Rear end housing of a 142 mm square servo motor; z runs rearward from its joint with the motor tube and y points up. Seen from the rear, x points right, and angles run from x towards y.

1. Tube: bore 126 mm, four M6 threads on a 143 mm circle from 57.5°, a 4 mm dowel standing out 4 mm on a 147.5 mm circle at 123°.
2. 6205 bearing (52 x 15 mm) at z = 7 to 22: 280 N radial, 800 N thrust rearward. Its retainer has a 3 mm pilot and three M5 screws on a 64 mm circle from 30°.
3. Resolver stator, 72 x 24 mm, from z = 29, turned to trim, then clamped. Its notch takes a 4 mm dowel 33 mm above the axis, with 2° each way for the trim.
4. Brake, 122 mm across, seated at z = 60 with three M6 screws on a 108 mm circle from 30°: 52 N m.
5. Cover: joint at z = 68, bore 132 mm, four M5 screws on a 165 mm circle at 45°.
6. Terminal box on top: M5 screws at z = 13 and 49, 29 mm either side, and an M5 earth screw at z = 31, x = -29 mm. Leads rise into it.
7. IP65; 400 a year.

Bearing, resolver and brake must share one axis, so one casting carries all three seats. A356 in sand suits the shape and the volume; the seats are then turned from both sides.

The bearing goes in from the front against a shoulder with a 44 mm opening, which touches only its outer ring. The hub's face lies 2.85 mm in front of the bearing, so the retainer's 3 mm pilot nips the ring before its flange touches.

The resolver's seat ends 1 mm short of its rear face, so three clamps can press on the rim. A dowel hole in the seat's floor clocks it. The brake stands on a narrow ledge and on three lugs 14 mm wide that take its screws, with cast pockets between them.

Both joints have 7 mm spigots with O-ring grooves. The top has a 46 x 32 mm window for the leads, inside a flat land that also takes the box screws. A groove 1.6 mm deep round the land holds the box's gasket. Flutes run 46 mm along the corners and leave solid metal behind them for the cover's threads.

The model, in FreeCAD:

```python
"""Rear housing."""

import math
import FreeCAD as App
import Part
from FreeCAD import Vector

FRAME = 142
CORNER_R = 10
MOUNT_PCD = 165
FLUTE_R = 12  # the flutes carry on the tube's, which give a key room about the motor's mounting screws
TIE_PCD, TIE_ANGLE = 147.5, 57  # these place the tube's dowel, at 180 - 57 degrees
TIE_CBORE_H = 9
REAR_TIE_PCD, REAR_TIE_ANGLE, REAR_TIE_CBORE = 143, 57.5, 10.5  # M6, in the solid between the tube's flute, cooling groove and bore
DOWEL_D, DOWEL_L, DOWEL_IN, DOWEL_CLEAR = 4, 12, 8, 4.2  # clocks each end housing on the tube
SPIGOT_BORE, SPIGOT_H, SPIGOT_PLAY = 126, 7, 0.06
GLAND_W = 2.7
GLAND_H = 1.55
GLAND_AT = 2
LEAD_IN = 0.5
SEAM = 0.5  # broken edge that marks the joint with the cover
POCKET_DRAFT = 2
CAST_R = 3
BEARING_PLAY = 0.015
HOUSING_L, FLUTE_RUN, FLUTE_END_R = 68, 46, 3
REAR_BEARING = (25, 52, 15)
REAR_BEARING_Z, BEARING_NIP = 7, 0.15  # the retainer bears on the outer ring
LEAD_ROOM_R, WEB_Z = (38, 57), (20, 29)
SHOULDER_D = 44  # bears on the outer ring only
RESOLVER_D = 72
RESOLVER_L = 24
RESOLVER_PROUD = 1
RESOLVER_PIN_AT = (0, 33)
CLAMP_PCD = 80
CLAMP_TAP = 8
CLAMP_DRILL = 11
REAR_POCKET_R, LUG_W, LUG_BORE = (45, 58), 14, 95
BRAKE_SEAT_Z, BRAKE_TAP, BRAKE_DRILL = 60, 17, 21
COVER_BORE = 132
COVER_TAP, COVER_DRILL = 14, 17
WINDOW_W, WINDOW_Z, WINDOW_R, WINDOW_FLOOR = 32, (10, 56), 7, 42  # way for the leads
BOX_SCREW_Z, BOX_SCREW_Y, BOX_TAP, BOX_DRILL = (13, 49), 29, 12, 15
SEAT_L, SEAT_W, SEAT_R, SEAT_GROOVE_W = 51, 72, 4, 6  # the land round the window, and the groove round that for the box's gasket
RETAINER_PCD = 64
RETAINER_TAP = 13
RETAINER_DRILL = 16
RETAINER_PILOT_H = 3
HUB_FACE_Z = REAR_BEARING_Z - RETAINER_PILOT_H + BEARING_NIP
GASKET_GAP = 1.6
CLAMP_Z = WEB_Z[1] + RESOLVER_L - RESOLVER_PROUD
BRAKE_D = 122
BRAKE_PCD = 108
MOUNT_ANGLE = 30
CLEAR = {3: 3.4, 4: 4.5, 5: 5.5, 6: 6.6}  # ISO 273
PITCH = {3: 0.5, 4: 0.7, 5: 0.8, 6: 1, 8: 1.25}


def polar(r, angle):
    return Vector(r * math.cos(math.radians(angle)), r * math.sin(math.radians(angle)), 0)


def circle_of(pcd, count, start=0):
    return [polar(pcd / 2, start + 360 * i / count) for i in range(count)]


def quarters(x, y):
    return [Vector(x, y, 0), Vector(-x, y, 0), Vector(-x, -y, 0), Vector(x, -y, 0)]


MOUNT_HOLES = circle_of(MOUNT_PCD, 4, 45)
FLUTE_AT = MOUNT_HOLES[0].x - FLUTE_R  # the flutes' walls, from the middle
REAR_TIE_HOLES = circle_of(REAR_TIE_PCD, 4, REAR_TIE_ANGLE)
DOWEL_AT = polar(TIE_PCD / 2, 180 - TIE_ANGLE)
RETAINER_HOLES = circle_of(RETAINER_PCD, 3, MOUNT_ANGLE)
CLAMP_HOLES = circle_of(CLAMP_PCD, 3)
BRAKE_HOLES = circle_of(BRAKE_PCD, 3, MOUNT_ANGLE)
WINDOW_L = WINDOW_Z[1] - WINDOW_Z[0]
EARTH_HOLE = (sum(BOX_SCREW_Z) / 2, -BOX_SCREW_Y)  # in the rear housing: the earth screw passes through the box into the frame
HOUSING_TOP_HOLES = [(z, y) for z in BOX_SCREW_Z for y in (-BOX_SCREW_Y, BOX_SCREW_Y)] + [EARTH_HOLE]


def rounded_block(length, width, height, radius):
    """A block that stands on z = 0, centred, with rounded upright edges."""
    block = Part.makeBox(length, width, height, Vector(-length / 2, -width / 2, 0))
    return block.makeFillet(radius, [e for e in block.Edges if e.BoundBox.ZLength > height / 2])


def turned(points):
    """Half a section (radius, z), revolved about z."""
    outline = [Vector(r, 0, z) for r, z in points]
    face = Part.Face(Part.makePolygon(outline + [outline[0]]))
    return face.revolve(Vector(0, 0, 0), Vector(0, 0, 1), 360)


def on_top(shape, x, y, z):
    """Lays a shape towards the box: its x runs along z, its y along x and its z along y."""
    turn = App.Rotation(Vector(0, 0, 1), Vector(1, 0, 0), Vector(0, 1, 0))
    return shape.transformed(App.Placement(Vector(x, y, z), turn).toMatrix())


def spigot(bore, root, way):
    """The outside of a spigot from its root to its tip, with the O-ring gland and the lead-in."""
    r, floor = (bore - SPIGOT_PLAY) / 2, bore / 2 - GLAND_H
    steps = [(r, 0), (r, GLAND_AT), (floor, GLAND_AT), (floor, GLAND_AT + GLAND_W), (r, GLAND_AT + GLAND_W), (r, SPIGOT_H - LEAD_IN), (r - LEAD_IN, SPIGOT_H)]
    return [(radius, root + way * z) for radius, z in steps]


def tapped_hole(d, thread, drilled):
    """A blind tapped hole that runs down from z = 0: thread, core hole and drill point."""
    core = (d - PITCH[d]) / 2
    return turned([(0, 0), (d / 2, 0), (d / 2, -thread), (core, -thread), (core, -drilled), (0, -drilled - core / math.tan(math.radians(70)))])


def flutes():
    """The four open corners."""
    flute = rounded_block(FRAME / 2, FRAME / 2, FLUTE_RUN, FLUTE_R)
    flute = flute.makeFillet(FLUTE_END_R, [e for e in flute.Edges if e.CenterOfMass.z > FLUTE_RUN - 0.01])
    return [flute.translated(at) for at in quarters(FLUTE_AT + FRAME / 4, FLUTE_AT + FRAME / 4)]


def pocket_outline(radii, ribs, rib_t, corner_r):
    """The outline of one pocket, which lies across the x axis, with rounded corners."""
    inner, outer = radii
    rib = -180 / ribs
    corners = []
    for r, turn in ((outer - corner_r, 0), (inner + corner_r, -180)):
        angle = rib + math.degrees(math.asin((rib_t / 2 + corner_r) / r))
        first, last = angle + turn, rib - 90
        corners.append([polar(r, angle) + polar(corner_r, a) for a in (first, (first + last) / 2, last)])
    near_out, near_in = corners
    far_out, far_in = [[Vector(p.x, -p.y, 0) for p in corner] for corner in corners]
    curves = [
        Part.Arc(near_out[0], Vector(outer, 0, 0), far_out[0]),
        Part.Arc(far_out[0], far_out[1], far_out[2]),
        Part.LineSegment(far_out[2], far_in[2]),
        Part.Arc(far_in[2], far_in[1], far_in[0]),
        Part.Arc(far_in[0], Vector(inner, 0, 0), near_in[0]),
        Part.Arc(near_in[0], near_in[1], near_in[2]),
        Part.LineSegment(near_in[2], near_out[2]),
        Part.Arc(near_out[2], near_out[1], near_out[0]),
    ]
    return Part.Wire([c.toShape() for c in curves])


def cast_pockets(radii, ribs, rib_t, first_rib, mouth, floor, run_on):
    """A ring of drafted pockets between ribs. Their sizes hold at the mouth, and they run on past it."""
    lean, top = math.tan(math.radians(POCKET_DRAFT)), mouth + run_on
    outlines = []
    for z in (top, floor):
        grow = (z - mouth) * lean
        outline = pocket_outline((radii[0] - grow, radii[1] + grow), ribs, rib_t - 2 * grow, CAST_R + 2 - (top - z) * lean)
        outlines.append(outline.translated(Vector(0, 0, z)))
    pocket = Part.makeLoft(outlines, True, True)
    pocket = pocket.makeFillet(CAST_R, [e for e in pocket.Edges if e.CenterOfMass.z < floor + 0.01])
    return [pocket.rotated(Vector(0, 0, 0), Vector(0, 0, 1), first_rib + (i + 0.5) * 360 / ribs) for i in range(ribs)]


def lead_room():
    """The cast room in the front of the rear housing, round the bearing hub."""
    lean, mouth, hub = math.tan(math.radians(POCKET_DRAFT)), -SPIGOT_H - 4, HUB_FACE_Z - 2.5
    inner, outer = LEAD_ROOM_R
    room = turned([(0, mouth), (outer, mouth), (outer - lean * (WEB_Z[0] - mouth), WEB_Z[0]), (inner + lean * (WEB_Z[0] - hub), WEB_Z[0]), (inner, hub), (0, hub)])
    return room.makeFillet(CAST_R, [e for e in room.Edges if e.CenterOfMass.z > WEB_Z[0] - 0.01])


def housing_pockets():
    return cast_pockets(REAR_POCKET_R, 3, LUG_W, MOUNT_ANGLE, BRAKE_SEAT_Z, WEB_Z[1], HOUSING_L + SPIGOT_H + 4 - BRAKE_SEAT_Z)


def housing_bores():
    """The seats of bearing, resolver and brake, from the front to the rear."""
    bore, pocket, seat = (REAR_BEARING[1] + BEARING_PLAY) / 2, RESOLVER_D / 2, BRAKE_D / 2
    hub, shoulder, end = HUB_FACE_Z, REAR_BEARING_Z + REAR_BEARING[2], HOUSING_L + SPIGOT_H
    bearing_seat = [(LEAD_ROOM_R[0] + 2, hub), (bore + LEAD_IN, hub), (bore, hub + LEAD_IN), (bore, shoulder), (SHOULDER_D / 2, shoulder)]
    resolver_seat = [(SHOULDER_D / 2, WEB_Z[1]), (pocket, WEB_Z[1]), (pocket, CLAMP_Z - LEAD_IN), (pocket + LEAD_IN, CLAMP_Z), (LUG_BORE / 2, CLAMP_Z)]
    brake_seat = [(LUG_BORE / 2, BRAKE_SEAT_Z), (seat, BRAKE_SEAT_Z), (seat, end - LEAD_IN), (seat + LEAD_IN, end)]
    return bearing_seat, resolver_seat, brake_seat


def seat_band(width):
    """A band round the land that the box stands on."""
    band = rounded_block(SEAT_L + 2 * width, SEAT_W + 2 * width, GASKET_GAP, SEAT_R + width)
    return band.cut(rounded_block(SEAT_L, SEAT_W, GASKET_GAP, SEAT_R))


end, (bearing_seat, resolver_seat, brake_seat) = HOUSING_L + SPIGOT_H, housing_bores()

housing = rounded_block(FRAME, FRAME, HOUSING_L, CORNER_R)
housing = housing.makeChamfer(SEAM, [e for e in housing.Edges if e.CenterOfMass.z > HOUSING_L - 0.01])
housing = housing.cut(flutes())
housing = housing.fuse(turned([(0, 0), *spigot(SPIGOT_BORE, 0, -1), (0, -SPIGOT_H)]))
housing = housing.fuse(turned([(0, HOUSING_L), *spigot(COVER_BORE, HOUSING_L, 1), (0, end)])).removeSplitter()
housing = housing.cut(lead_room())
housing = housing.cut(housing_pockets())
housing = housing.cut(turned([(0, 0), (bearing_seat[0][0], 0), *bearing_seat, *resolver_seat, *brake_seat, (0, end)]))

window = rounded_block(WINDOW_L, WINDOW_W, FRAME / 2, WINDOW_R)
housing = housing.cut(on_top(window, 0, WINDOW_FLOOR, sum(WINDOW_Z) / 2))
housing = housing.cut(on_top(seat_band(SEAT_GROOVE_W), 0, FRAME / 2 - GASKET_GAP, HOUSING_L / 2))

holes = []
for at in REAR_TIE_HOLES:
    holes.append(Part.makeCylinder(CLEAR[6] / 2, HOUSING_L, at))
    holes.append(Part.makeCylinder(REAR_TIE_CBORE / 2, TIE_CBORE_H, at + Vector(0, 0, HOUSING_L - TIE_CBORE_H)))
holes.append(Part.makeCylinder(DOWEL_CLEAR / 2, DOWEL_L - DOWEL_IN + 1, DOWEL_AT))
holes.append(Part.makeCylinder(DOWEL_D / 2, DOWEL_IN + 2, Vector(*RESOLVER_PIN_AT, WEB_Z[1] - DOWEL_IN - 2)))
for at in RETAINER_HOLES:
    hole = tapped_hole(5, RETAINER_TAP, RETAINER_DRILL).rotated(Vector(0, 0, 0), Vector(1, 0, 0), 180)
    holes.append(hole.translated(at + Vector(0, 0, HUB_FACE_Z)))
for at in MOUNT_HOLES:
    holes.append(tapped_hole(5, COVER_TAP, COVER_DRILL).translated(at + Vector(0, 0, HOUSING_L)))
for at in BRAKE_HOLES:
    holes.append(tapped_hole(6, BRAKE_TAP, BRAKE_DRILL).translated(at + Vector(0, 0, BRAKE_SEAT_Z)))
for at in CLAMP_HOLES:
    holes.append(tapped_hole(3, CLAMP_TAP, CLAMP_DRILL).translated(at + Vector(0, 0, CLAMP_Z)))
for z, y in HOUSING_TOP_HOLES:
    holes.append(on_top(tapped_hole(5, BOX_TAP, BOX_DRILL), y, FRAME / 2, z))
for hole in holes:
    housing = housing.cut(hole)

result = housing.removeSplitter()
Part.show(result)
```
